We need a holder that lets a 5 kg dartboard be hung and lifted off by hand, yet leaves it with no rattle.

Datum: the front of the cabinet's 9 mm back panel, at the board's centre. The panel has two 4.5 mm holes for M4 bolts, 27 mm left and right of centre; the lock nuts go on the front and are 5 mm high. The board's rear face rests 9.7 mm in front of the panel on three rubber feet, 150 mm from the centre, which should end up lightly squeezed.

At its centre the board carries a countersunk screw: 6 mm shank, 90 degree head, 12 mm across. The head's flat end points at the panel and lies 4.4 mm from it, but an assembler may set it 0.7 mm out either way. There is 50 mm free above the board for lifting. Make 6,000 a year, for dry rooms.

The screw's depth varies, so a plain slot would leave some boards loose. I use an upward V slot whose flanks stand at 15 degrees and bear on the head's cone. As the board sinks, the cone draws it toward the panel until the feet are tight. A 3 mm reserve of drop takes up 3 x sin 15° = 0.8 mm of screw error.

The slot is 15.5 mm wide at the top, so the screw is easy to find, and ends in a 3.1 mm radius. Nearly 16 mm of steel remains below it.

The part is one strip of 2 mm DC01 steel, 36 mm high, stamped and bent, then tumbled and zinc plated. A 60 degree ramp on each side lifts the web 6.5 mm off the panel, which gives the head room behind it and leaves 1.2 mm to the board in front. The feet are 16 mm long, with the bolt holes 6 mm clear of the bends and 5 mm corner radii.

The model, in FreeCAD:

```python
"""Bracket."""

import FreeCAD as App
import Part
from FreeCAD import Vector
from math import cos, radians, sin, tan

SHEET = 2
BEND_R = 1.6
MID_R = BEND_R + SHEET / 2
EAR_R = 5
BRACKET_UP, BRACKET_DOWN, BRACKET_RISE, BRACKET_WEB, BRACKET_FOOT, RAMP = 14, 22, 6.5, 24, 16, 60
BRACKET_BOLT_X, BOLT_HOLE = 27, 4.5
SLOT_W, SLOT_ANGLE, SLOT_SPARE = 6.2, 15, 3  # width at the foot; of each flank; drop left for a screw that stands too far out
SEAT_R = SLOT_W / 2 + SLOT_SPARE * sin(radians(SLOT_ANGLE))  # where the head's cone bears
SLOT_APEX = -SEAT_R / sin(radians(SLOT_ANGLE))
BEND_X, BEND_Y = MID_R * sin(radians(RAMP)), MID_R * (1 - cos(radians(RAMP)))
HALF_BEND_X, HALF_BEND_Y = MID_R * sin(radians(RAMP / 2)), MID_R * (1 - cos(radians(RAMP / 2)))
RAMP_L = (BRACKET_RISE - 2 * BEND_Y) / sin(radians(RAMP))
RAMP_X, RAMP_Y = RAMP_L * cos(radians(RAMP)), RAMP_L * sin(radians(RAMP))
BRACKET_HALF = BRACKET_WEB / 2 + 2 * BEND_X + RAMP_X + BRACKET_FOOT

SLOT_MOUTH = (BRACKET_UP + 1 - SLOT_APEX) * tan(radians(SLOT_ANGLE))
SLOT = [(0, SLOT_APEX), (SLOT_MOUTH, BRACKET_UP + 1), (-SLOT_MOUTH, BRACKET_UP + 1)]

mid_z = (BRACKET_UP - BRACKET_DOWN) / 2

# each leg runs from the end of the last: one point for a line, two for an arc
legs = [
    [(BRACKET_FOOT, 0)],
    [(HALF_BEND_X, -HALF_BEND_Y), (BEND_X, -BEND_Y)],
    [(RAMP_X, -RAMP_Y)],
    [(BEND_X - HALF_BEND_X, HALF_BEND_Y - BEND_Y), (BEND_X, -BEND_Y)],
    [(BRACKET_WEB, 0)],
    [(HALF_BEND_X, HALF_BEND_Y), (BEND_X, BEND_Y)],
    [(RAMP_X, RAMP_Y)],
    [(BEND_X - HALF_BEND_X, BEND_Y - HALF_BEND_Y), (BEND_X, BEND_Y)],
    [(BRACKET_FOOT, 0)],
]
edges = []
start = Vector(-BRACKET_HALF, -SHEET / 2, mid_z)
for leg in legs:
    points = [start + Vector(x, y, 0) for x, y in leg]
    curve = Part.Arc(start, *points) if len(points) == 2 else Part.LineSegment(start, *points)
    edges.append(curve.toShape())
    start = points[-1]
path = Part.Wire(edges)

profile = Part.makePolygon([
    Vector(-BRACKET_HALF, -SHEET, -BRACKET_DOWN),
    Vector(-BRACKET_HALF, 0, -BRACKET_DOWN),
    Vector(-BRACKET_HALF, 0, BRACKET_UP),
    Vector(-BRACKET_HALF, -SHEET, BRACKET_UP),
    Vector(-BRACKET_HALF, -SHEET, -BRACKET_DOWN),
])
bracket = path.makePipeShell([profile], True, False, 1)

# the short edges at both ends
ears = [
    e for e in bracket.Edges
    if abs(e.CenterOfMass.x) > BRACKET_HALF - 1e-3 and e.Length < 2 * SHEET
]
bracket = bracket.makeFillet(EAR_R, ears)

depth = BRACKET_RISE + SHEET
outline = Part.makePolygon([Vector(x, 0, z) for x, z in SLOT + SLOT[:1]])
slot = Part.Face(outline).extrude(Vector(0, -depth, 0))
apex = [e for e in slot.Edges if e.CenterOfMass.z < SLOT_APEX + 1e-3]
slot = slot.makeFillet(SLOT_W / 2, apex)

holes = [
    Part.makeCylinder(BOLT_HOLE / 2, depth, Vector(x, 0, 0), Vector(0, -1, 0))
    for x in (-BRACKET_BOLT_X, BRACKET_BOLT_X)
]

result = bracket.cut([slot] + holes)
Part.show(result)
```
